Each of a spacecraft's two solar wings hangs from a horizontal 8 mm aluminium bracket plate, which is welded to a conical skirt. The plate alone is too limp. Design the stiffener under it; four a year.

Datum: the craft's axis, and the plate's underside. The hinge axis is 673 mm out. Round it turns the wing's spar, whose screw heads sweep a 39 mm radius; keep 10 mm clear. The skirt's outside has a radius of 402 mm at the plate and draws in by 0.23 mm for each mm further down. You may go 80 mm down before a gas bottle gets close.

A wing weighs about 16 kg. At 10 g it pulls on the hinge with 1.6 kN, up or down. Plate and skirt are both aluminium 5052. The skirt is 3 mm thick. The stiffener's place is flush under the plate's straight edge, 12 mm to the side of the hinge axis: there an upright bar, 40 × 18 mm, is welded inside the skirt and backs it.

The plate is weak in bending because it is flat, so the stiffener stands on edge beneath it. The moment at the skirt is 1.6 kN × 0.271 m = 430 N·m.

I make it 52 mm deep and 8 mm thick. With 100 mm of the plate's width counted in, the pair has a section modulus of about 7,500 mm³ at its lower edge, so 57 MPa if it bent straight up and down. But the stiffener stands under the plate's edge, so the pair is an angle section and bends sideways too, which raises this to 71 MPa. That stays below what 5052 keeps beside a weld, roughly 90 MPa.

The inner end is cut to the skirt's slope, so it meets the wall without a gap. It presses or pulls there with about 10 kN, which the bar inside spreads over the sheet. The outer end stops 50 mm from the hinge axis, 11 mm clear of the screw heads. A slot of 110 × 26 mm takes out about 60 g and leaves 13 mm above and below. There the section modulus drops to 4,700 mm³, so 380 N·m gives 81 MPa, or 88 with the sideways bending, plus some local bending; but that is 33 mm from the skirt's weld, where the sheet keeps a yield of about 190.

Beyond the outer end the plate is on its own. It is 68 mm wide there, and 80 N·m gives it 110 MPa. That is more than the 90 it keeps beside the stiffener's weld, but half of its width lies clear of the heat and keeps 190. Together they bear about 140 MPa, so the plate holds, though it may yield a little at the weld's end at 10 g.

Same alloy, same thickness as the plate: both weld evenly and come from one sheet. The outline is laser-cut and the edges are tumbled.

CAD program (build123d, mm):

```python
"""Upper web, the stiffener under the plate. Drawn about the hinge axis, not the craft's: x = 0 is the hinge axis and x runs outward, y = 0 is the plate's underside and y runs up, z is the thickness."""

import math
from collections import namedtuple
from build123d import *

Shell = namedtuple("Shell", "line wall")  # a spinning: the mandrel's (r, z) stations from the clamped face outward
STATION = 2.5  # degrees between the stations of die and mandrel templates; faces that show stay within 0.4 of the true arc


def sin(angle):
    return math.sin(math.radians(angle))


def cos(angle):
    return math.cos(math.radians(angle))


def tan(angle):
    return math.tan(math.radians(angle))


def slope(rise, run):
    return math.degrees(math.atan2(rise, run))


def stations(radius, start, end, centre=(0, 0), step=STATION):
    count = math.ceil(abs(end - start) / step - 1e-6)
    angles = [start + (end - start) * k / count for k in range(count + 1)]
    return [(round(centre[0] + radius * sin(a), 9), centre[1] - radius * cos(a)) for a in angles]


def skin(shell):
    """The stations of a spinning's outside."""
    wall = math.copysign(shell.wall, shell.line[-1][1] - shell.line[0][1])
    ways = [slope(b[1] - a[1], b[0] - a[0]) for a, b in zip(shell.line, shell.line[1:])]
    return [(r + wall * sin((a + b) / 2) / cos((a - b) / 2), z - wall * cos((a + b) / 2) / cos((a - b) / 2)) for (r, z), a, b in zip(shell.line, [ways[0], *ways], [*ways, ways[-1]])]


def height(line, radius):
    return next(a[1] + (b[1] - a[1]) * (radius - a[0]) / (b[0] - a[0]) for a, b in zip(line, line[1:]) if min(a[0], b[0]) <= radius < max(a[0], b[0]))


BUS_R, SKIN_T = 530, 3
BARREL_Z = 1630
CROWN_R = 1500
LOWER_KNUCKLE = 95
DOME_SKIRT = 10
DOME_FLAT = 5


def dished(knuckle, way):
    """A torispherical head with its rim at z = 0, bulging down (way 1) or up (way -1)."""
    angle = math.degrees(math.asin((BUS_R - knuckle) / (CROWN_R - knuckle)))
    crown = stations(CROWN_R - SKIN_T, DOME_FLAT, angle, (0, (CROWN_R - knuckle) * cos(angle) - DOME_SKIRT))
    line = [(0, crown[0][1]), *crown[:-1], *stations(knuckle - SKIN_T, angle, 90, (BUS_R - knuckle, -DOME_SKIRT), 4), (BUS_R - SKIN_T, 0)]
    return Shell([(r, way * z) for r, z in line], SKIN_T)


LOWER_DOME = dished(LOWER_KNUCKLE, 1)
WAIST_R = 330
WAIST_Z = 1190
SKIRT_R = 404
SKIRT_H = BARREL_Z + height(skin(LOWER_DOME), SKIRT_R) - WAIST_Z
SKIRT_LEAN = slope(SKIRT_R - WAIST_R, SKIRT_H - SKIN_T)


def skirt_r(z):
    return WAIST_R + SKIN_T / cos(SKIRT_LEAN) + (z - WAIST_Z - SKIN_T) * tan(SKIRT_LEAN)


HINGE_R = 673
BRACKET_T = 8
UPPER_BRACKET_Z = 1490
WEB_H = 52
WEB_GAP = 50

root, heel = skirt_r(UPPER_BRACKET_Z) - HINGE_R, skirt_r(UPPER_BRACKET_Z - WEB_H) - HINGE_R
with BuildPart() as web:
    with BuildSketch():
        Polygon((heel, -WEB_H), (-WEB_GAP, -WEB_H), (-WEB_GAP, 0), (root, 0), align=None)
        with Locations((root + 75, -WEB_H / 2)):
            SlotOverall(110, WEB_H / 2, mode=Mode.SUBTRACT)
    extrude(amount=BRACKET_T)

result = web.part
```
